- Two of these, side by side, carry the push of a foot pump's crank to its plunger.
- Pins: 9.95 mm diameter, 70 apart, one at each end.
- Between the links lie the crank and the plunger's eye, each 12.7 mm thick.
- From the plunger's pin toward the pump, a shoulder begins at 12 mm. The link's end must stay clear of it.
- Motion: the link swings by a few degrees at the plunger and about 36 degrees against the crank, once a stroke.
- Load: 2.2 kN of thrust on each link in normal pumping, 5.5 kN when a user stands on the pedal.
- Exposed under the table to dust and splashes.
- 3,000 a year.

A flat bar with two holes is enough, as the thrust runs straight from pin to pin.

- **Thickness:** 4.76 mm plate. At 5.5 kN the pin bears with 5,500 / (10 x 4.76) = 116 MPa, which S355 stands. So short a bar yields, at about 18 x 4.76 x 355 = 30 kN, before it buckles.
- **Ends:** 9 mm radius, which leaves 4 mm round each hole and 3 mm to the plunger's shoulder.
- **Sides:** straight between the ends, so the link is 18 mm wide throughout.
- **Holes:** cut small by the laser and reamed to 10 mm, because a rough cut edge would wear the pins and add lost motion.

After tumbling, which takes off the burrs, it is zinc plated. The shape is symmetrical, so it fits either side and either way round.

The model, in FreeCAD:

```python
"""Link."""

import FreeCAD as App
import Part
from FreeCAD import Vector

PLATE5 = 4.76

LINK_PIN_D = 10
LINK_L = 70
LINK_R = 9

y0 = -PLATE5 / 2

outline = Part.Wire([
    Part.LineSegment(Vector(0, y0, LINK_R), Vector(LINK_L, y0, LINK_R)).toShape(),
    Part.Arc(
        Vector(LINK_L, y0, LINK_R),
        Vector(LINK_L + LINK_R, y0, 0),
        Vector(LINK_L, y0, -LINK_R),
    ).toShape(),
    Part.LineSegment(Vector(LINK_L, y0, -LINK_R), Vector(0, y0, -LINK_R)).toShape(),
    Part.Arc(
        Vector(0, y0, -LINK_R),
        Vector(-LINK_R, y0, 0),
        Vector(0, y0, LINK_R),
    ).toShape(),
])
result = Part.Face(outline).extrude(Vector(0, PLATE5, 0))

for x in (0, LINK_L):
    pin_hole = Part.makeCylinder(
        LINK_PIN_D / 2, PLATE5 + 2, Vector(x, y0 - 1, 0), Vector(0, 1, 0)
    )
    result = result.cut(pin_hole)

Part.show(result)
```
